This is the body of a robot's shoulder and base drives: 1,200 a year. It must hold together on the bench before it goes into its link.

Levels in mm from the seat in the link, positive rearward:
- link: bore 91 behind the seat; nine M4 threads on a 99 circle (30° pitch, none at 0°, 120°, 240°); hole for a 3 mm dowel on the same circle at 15°
- turning socket round the front: bore 109.5
- bearing retainer in front: twelve 4.5 holes on the 99 circle
- output bearing, 90 outside: −18.5 to −5.5, with a 1 mm O-ring round it
- fixed gear ring, 85 outside: 20.8 to 30.8, twelve 4.5 holes on a 75 circle
- ball bearing, 37 outside: 31.8 to 38.8
- stator, 85 outside: stack 44.8 to 57.8, windings (80 across) 39.3 to 63.3
- rear cover: 85 spigot from 64.3 to 71.3, three radial M2.5 screws at 67.3 (0°, 120°, 240°)

Torque and tilt each peak at 157 N·m. The motor's heat must get out.

Everything here is round and must share one axis, so I turn it from 6061 bar, which also carries the stator's heat into the link.

A 108 mm flange runs forward from the seat to −16.5, leaving the output bearing 2 mm proud for the retainer to clamp. It has nine clearance holes for the link's screws. Three M4 threads in the gaps hold the retainer on the bench. At about 3 kN each, nine M4 screws carry 9 × 3,000 × 0.15 × 0.0495 = 200 N·m by friction, against 157.

An 8 mm web separates gear and motor. It takes the gear ring's twelve M4 threads and the ball bearing, which rests on a 1 mm lip.

Behind it the wall is 3 mm, all that fits between an 85 mm stator and a 91 mm bore. The stack stops on a shoulder, with room ahead for the windings. A rebate at the mouth squeezes the O-ring by a quarter, and a reamed hole takes the dowel.

CAD program (build123d, mm):

```python
"""Large joint housing."""

import math
from functools import cache
from typing import NamedTuple
from build123d import *

PITCH = {2: 0.4, 2.5: 0.45, 3: 0.5, 4: 0.7, 5: 0.8, 6: 1}
CLEARANCE = {2: 2.4, 2.5: 2.9, 3: 3.4, 4: 4.5, 5: 5.5, 6: 6.6}
SUNK_HEAD = 2.24  # ISO 10642: the head over the thread
SUNK_BY = 0.2  # a countersunk head lies so far under the surface
DRILL_POINT = 140
PILOT_PLAY, GLUE_PLAY = 0.04, 0.04  # on the diameter
EDGE = 0.4  # chamfer on turned corners
DOWEL_GLUED = 3.02


class Screws(NamedTuple):
    """A circle of screws."""
    count: int
    d: float
    length: float
    pcd: float
    start: float = 0


class Holes(NamedTuple):
    """Like holes. Each place is a mouth, with z pointing out of the metal; d and depth are those of the drill, the reamer or the thread."""
    kind: str  # drilled, reamed or tapped
    places: list
    d: float
    depth: float
    blind: bool = False
    bore: tuple = ()  # a counterbore's diameter and depth
    sink: float = 0  # a countersink's diameter


BODY_WALL, WEB, BEARING_LIP = 3, 8, 1  # round the stator; between gear and motor; before a ball bearing
BEARING_PROUD = 2
COVER_SPIGOT = 7
COVER_SCREW_Z = 3
WASHER_H = 1.6
CUP_BOSS_H = 0.5  # the hub's face under the flexspline stands so far proud of the lip that clamps the bearing
O_RING_DEPTH = 0.75
O_RING_ROOM = 1.5
ROTOR_OVERHANG = 2
RUNNING = 0.5
ENCODER_T = 2
ENCODER_GAP = 1
TUBE_BALL_GAP = 0.8
SPIDER_H = 5
BOARD_T = 1.6
CLOCK_AT = 15  # degrees: the dowel between the cartridge and its link
POSTS_AT, READER_AT, LEADS_AT, LINK_AT, SENSOR_AT = 90, 30, 150, 270, 330  # degrees: standoffs and brake screws, encoder reader, motor leads, the plug towards the limb, the torque sensor's plug
LEAD_BOW = 25


class Joint:
    """One size of cartridge: the given sizes, and the levels that follow from them."""

    def __init__(self, name, **sizes):
        vars(self).update(sizes, name=name)
        self.body_d = self.gear_d + 2 * BODY_WALL
        self.bearing_z = -self.shoulder - self.bearing[2]
        self.flange_z = self.bearing_z + BEARING_PROUD
        self.retainer_z = self.bearing_z - self.mount.d
        self.seal_z = self.bearing_z - RUNNING - self.seal[2]
        self.sensor_z = self.seal_z - 1.5
        self.face_z = self.sensor_z - self.sensor_t
        self.cup_z = self.lip - self.shoulder + CUP_BOSS_H
        self.clamp_z = self.cup_z + self.boss_t
        self.spline_z = self.cup_z + self.cup_l
        self.web_z = self.spline_z + self.spline_w
        self.wave_z = self.web_z - RUNNING - self.wave_w
        self.tube_seal_z = self.wave_z - self.wave_screws.d - RUNNING
        self.shaft_z = self.web_z - 2
        self.motor_z = self.web_z + WEB
        self.stator_z = self.motor_z + RUNNING
        self.stack_z = self.stator_z + (self.motor_l - self.stack) / 2
        self.rotor_z, self.rotor_end = self.stack_z - ROTOR_OVERHANG, self.stack_z + self.stack + ROTOR_OVERHANG
        self.cover_z = self.stator_z + self.motor_l + 1
        self.rear_z = self.rotor_end + self.rear_gap
        self.back_z = self.rear_z + self.rear_ball[2] + WASHER_H + BEARING_LIP
        self.brake_z = self.back_z + self.brake[1]
        self.ring_z = self.brake_z + ENCODER_GAP
        self.output_ring_z = self.ring_z + ENCODER_T + ENCODER_GAP
        self.tube_ball_z = self.output_ring_z + ENCODER_T + TUBE_BALL_GAP
        self.spider_z = self.tube_ball_z + TUBE_BALL_GAP
        self.rim_z = self.spider_z - self.standoff_h
        self.board_z = self.spider_z + SPIDER_H
        self.top_z = self.board_z + BOARD_T
        self.tube_z, self.tube_end = self.flange_z + 2, self.tube_ball_z + self.tube_ball[2]


LARGE_REAR = dict(  # more of the large joint's sizes, which go into LARGE below
    front_ball=(25, 37, 7), rear_ball=(20, 32, 7), ball_names=("6805", "6804"), tube_ball=(12, 18, 4), tube_seal=(14, 26, 7), shaft_bore=15, tube=(14, 10), ring_seat=13, brake=(56, 13), encoder_d=32,
    board=(74, 16), spider_d=55, brake_screws=Screws(3, 3, 16, 49, POSTS_AT), posts=Screws(3, 3, 12, 64, POSTS_AT), post_af=5.5, shoulder=5.5, lip=4, lip_r=0.6, sensor_t=6.5, grip=6, boss_t=3, seam_z=12,
    plugs=dict(tube=(READER_AT, 18), link=(LINK_AT, 18), sensor=(SENSOR_AT, 20), motor=(LEADS_AT, 25), brake=(LINK_AT, 33), encoder=(READER_AT + LEAD_BOW, 33)),
    motor_cores=6, lead_way=((180, 31.5), (LEADS_AT, 33)), lead_notch=6, board_notch=(2.4, 10), hole_flats=13, grommet_bore=4.4,
    cores=("red", "black", "orange", "red", "black", "yellow", "red", "black", "blue"))
LARGE = Joint("Large", gear=25, gear_torque=67, gear_d=85, teeth_d=63.5, spline_w=10, wave_w=8, cup_l=21.8, boss=(20, 40), stack=13, motor_l=24, stator_bore=63, rotor_bore=51, motor_torque=1.4,
              bearing=(60, 90, 13), roller_pcd=74.2, roller_d=4.9, bearing_kn=24.3, seal=(65, 80, 5), flange_d=108, sensor_d=90, rim_d=72, spokes=(12, 3), rated=96, peak=157, brake_torque=1.4,
              mount=Screws(12, 4, 30, 99), retainer_screw=16, spline_screws=Screws(12, 4, 16, 75), cup_screws=Screws(8, 6, 16, 30), wave_screws=Screws(4, 2.5, 12, 20, 45),
              hub_screws=Screws(12, 4, 20, 44, 15), hub_dowels=Screws(2, 4, 10, 47.5, 30), link_screws=Screws(12, 4, 12, 81, 15), rear_gap=-4, standoff_h=12, **LARGE_REAR)
COVER_SCREW = (2.5, 8)


def half_section(outside, inside=None, edge=EDGE, hollow=False):
    """The half section of a round piece. Each side is the z where it starts, then (diameter, z to) for each step; corners that stand out are chamfered, or those of the metal round a hollow."""
    def side(z, *steps):
        return [(d / 2, level) for (d, to), at in zip(steps, (z, *(to for _, to in steps))) for level in (at, to)]
    corners = [Vector(p) for p in side(*outside) + side(*(inside or (outside[0], (0, outside[-1][1]))))[::-1]]
    points = []
    for a, b, c in zip(corners[-1:] + corners, corners, corners[1:] + corners[:1]):
        size = min(edge, 0.4 * (b - a).length, 0.4 * (c - b).length)
        points += [b + (a - b).normalized() * size, b + (c - b).normalized() * size] if size and b.X and ((b - a).cross(c - b).Z > 0) != hollow else [b]
    with BuildSketch(Plane.XZ) as section:
        Polygon(*points, align=None)
    return section.sketch


def circle_of(screws, z, rear=True):
    """The places of a circle of screws at one level, with their heads to the rear or to the front."""
    return [Rot(0, 0, screws.start + 360 * k / screws.count) * Pos(screws.pcd / 2, 0, z) * Rot(0 if rear else 180, 0, 0) for k in range(screws.count)]


def round_about(angles, r, z):
    """Places that face outward from the axis."""
    return [Rot(0, 0, angle) * Pos(r, 0, z) * Rot(0, 90, 0) for angle in angles]


def core_depth(holes):
    """How deep the drill's full diameter goes under a blind thread."""
    return round(holes.depth + 1.5 * PITCH[holes.d] + 0.2, 1)


def sink_for(d):
    return round(SUNK_HEAD * d + 2 * SUNK_BY, 1)


def hole_shape(holes):
    r, lead, cone = holes.d / 2, 0.3, 1 / math.tan(math.radians(DRILL_POINT / 2))
    mouth = [(r, lead)]
    if holes.bore:
        mouth = [(holes.bore[0] / 2, lead), (holes.bore[0] / 2, -holes.bore[1]), (r, -holes.bore[1])]
    if holes.sink:
        mouth = [(holes.sink / 2 + lead, lead), (r, r - holes.sink / 2)]
    if not holes.blind:
        foot = [(r, -holes.depth - lead), (0, -holes.depth - lead)]
    elif holes.kind == "tapped":
        core = r - PITCH[holes.d] / 2
        foot = [(r, -holes.depth), (core, -holes.depth), (core, -core_depth(holes)), (0, -core_depth(holes) - core * cone)]
    else:
        foot = [(r, -holes.depth), (0, -holes.depth - r * cone)]
    with BuildPart() as shape:
        with BuildSketch(Plane.XZ):
            Polygon((0, lead), *mouth, *foot, align=None)
        revolve(axis=Axis.Z)
    return shape.part


def drill(table):
    """Cuts a table of holes into the piece that is being built."""
    add([at * shape for holes in table for shape in [hole_shape(holes)] for at in holes.places], mode=Mode.SUBTRACT)


def tapped(screws, z, depth, rear=True, **more):
    return Holes("tapped", circle_of(screws, z, rear), screws.d, depth, **more)


def winding_d(j):
    return j.gear_d - 2 * round(0.026 * j.gear_d + 0.3, 1)


def mount_places(j, z, rear=False):
    """Nine screws go through the cartridge into its link; three hold the retainer on until then."""
    places = circle_of(j.mount, z, rear)
    return [at for k, at in enumerate(places) if k % 4], places[::4]


def cover_screw_places(j, d):
    return round_about((0, 120, 240), d / 2, j.cover_z + COVER_SCREW_Z)


def clock_place(j, z, rear=False):
    """The dowel that gives the cartridge, and with it the zero of its encoders, one place in its link."""
    return circle_of(j.mount._replace(count=1, start=CLOCK_AT), z, rear)


def housing_holes(j):
    through, own = mount_places(j, j.flange_z)
    return [Holes("drilled", through, CLEARANCE[j.mount.d], -j.flange_z), Holes("tapped", own, j.mount.d, -j.flange_z), Holes("reamed", clock_place(j, j.flange_z), DOWEL_GLUED, -j.flange_z),
            tapped(j.spline_screws, j.web_z, WEB, rear=False), Holes("drilled", cover_screw_places(j, j.body_d), CLEARANCE[COVER_SCREW[0]], BODY_WALL, sink=sink_for(COVER_SCREW[0]))]


@cache
def make_housing(j):
    end = j.cover_z + COVER_SPIGOT
    with BuildPart() as housing:
        revolve(half_section((j.flange_z, (j.flange_d, 0), (j.body_d - PILOT_PLAY, end)),
                             (j.flange_z, (j.bearing[1] + 2 * O_RING_DEPTH, j.flange_z + O_RING_ROOM), (j.bearing[1], -j.shoulder), (j.gear_d + 0.6, j.web_z - 4), (j.gear_d + 0.02, j.web_z),
                              (j.front_ball[1] - 4, j.web_z + BEARING_LIP), (j.front_ball[1] + 0.02, j.motor_z), (winding_d(j) + 0.8, j.stack_z), (j.gear_d + GLUE_PLAY, end))), Axis.Z)
        drill(housing_holes(j))
    return housing.part


result = make_housing(LARGE)
```
